A steel rack that turns a gear has to be kept in mesh as it slides under an arm. Zero is the gear's axis and the arm's underside. The rack is 20 mm high, centred 16 mm down, and its back lies 64 mm from the axis; the gear's teeth reach out to 44 mm. The rack covers −163.5 to 16.5 mm along its travel at one end, and −31.5 to 148.5 mm at the other. A nut 18.5 mm across corners follows it, centred 54 mm from the axis. The arm offers M6 screws at ±58 mm and 5 mm pins at ±25 mm, all 70 mm from the axis; the screws reach 15 mm down and the pins 10 mm. A turning plate passes 37 mm below the arm. The gear pushes the rack away with 176 N. Goods hang below, so the slide should need little grease. Ten a year.

Steel slides on acetal with little grease, and at ten a year a milled block costs less than any mould. The piece is a channel, 204 mm long, open toward the gear.

The channel is 20.4 mm high and its back lies 64.2 mm from the axis, which gives the rack 0.2 mm of play at the back and on either side. The following nut passes with 1 mm to spare. At both ends of travel at least 118 mm of rack lies inside, so the 176 N spreads over a long face.

Behind the channel stands a wall 11.8 mm thick. It takes the pins and the M6 threads, which are 17 mm deep because the plastic is soft. Two slots through this wall, 27 x 5 mm, let grease in.

The front ends 2 mm short of the gear's teeth. The block is 33 mm high and clears the turning plate by 4 mm.

The model, in OpenSCAD:

```openscad
/* Rack guide. Hangs from the arm plate at z = 0; its channel opens toward the gear. */

$fn = 96;
eps = 0.01;

PITCH = 1;
TAP_DRILL = 5;
LEAD_IN = 0.5;
DOWEL_D = 5;
DOWEL_DEEP = 11;
SIDES = [-1, 1];
ARM_LOW = 554;
MODULE = 2;
TEETH = 42;
FACE_W = 20;
GEAR_LOW = 528;
GEAR_R = MODULE * TEETH / 2;
GEAR_MID = GEAR_LOW + FACE_W / 2;
RACK_BACK = 22;
RACK_PLAY = 0.2;
FOOT_RISE = ARM_LOW - GEAR_MID;
RACK_GUIDE_L = 204;
RACK_GUIDE_H = 33;
RACK_GUIDE_REAR = -76;
RACK_GUIDE_FRONT = -46;
GREASE_SLOT_X = 80;
GREASE_SLOT_L = 27;
GREASE_SLOT_W = 5;
RACK_GUIDE_M = 6;
RACK_GUIDE_DEEP = 17;
RACK_GUIDE_SCREWS = [for (side = SIDES) [side * 58, -70]];
RACK_GUIDE_DOWELS = [for (side = SIDES) [side * 25, -70]];

module drilled(d, deep) {
    translate([0, 0, -deep])
        cylinder(h = deep + eps, d = d);
}

module tapped(m, deep) {
    drilled(m, deep);
    drilled(TAP_DRILL, deep + 2 * PITCH);
}

// A reamed or bored hole with its lead-in.
module seat(d, deep) {
    drilled(d, deep);
    translate([0, 0, -LEAD_IN])
        cylinder(h = LEAD_IN + eps, r1 = d / 2, r2 = d / 2 + LEAD_IN + eps);
}

module blind_dowel(d = DOWEL_D) {
    seat(d, DOWEL_DEEP);
}

module slot(l, w) {
    hull()
        for (side = SIDES)
            translate([side * (l - w) / 2, 0])
                circle(d = w);
}

RACK_CHANNEL = -GEAR_R - RACK_BACK - RACK_PLAY;
CHANNEL_W = FACE_W + 2 * RACK_PLAY;

difference() {
    translate([-RACK_GUIDE_L / 2, RACK_GUIDE_REAR, -RACK_GUIDE_H])
        cube([RACK_GUIDE_L, RACK_GUIDE_FRONT - RACK_GUIDE_REAR, RACK_GUIDE_H]);

    translate([-RACK_GUIDE_L / 2 - eps, RACK_CHANNEL, -FOOT_RISE - CHANNEL_W / 2])
        cube([RACK_GUIDE_L + 2 * eps, RACK_GUIDE_H, CHANNEL_W]);

    rotate([90, 0, 0])
        linear_extrude(height = -RACK_GUIDE_REAR + eps)
            for (side = SIDES)
                translate([side * GREASE_SLOT_X, -FOOT_RISE])
                    slot(GREASE_SLOT_L, GREASE_SLOT_W);

    for (p = RACK_GUIDE_SCREWS)
        translate(p)
            tapped(RACK_GUIDE_M, RACK_GUIDE_DEEP);

    for (p = RACK_GUIDE_DOWELS)
        translate(p)
            blind_dowel();
}
```
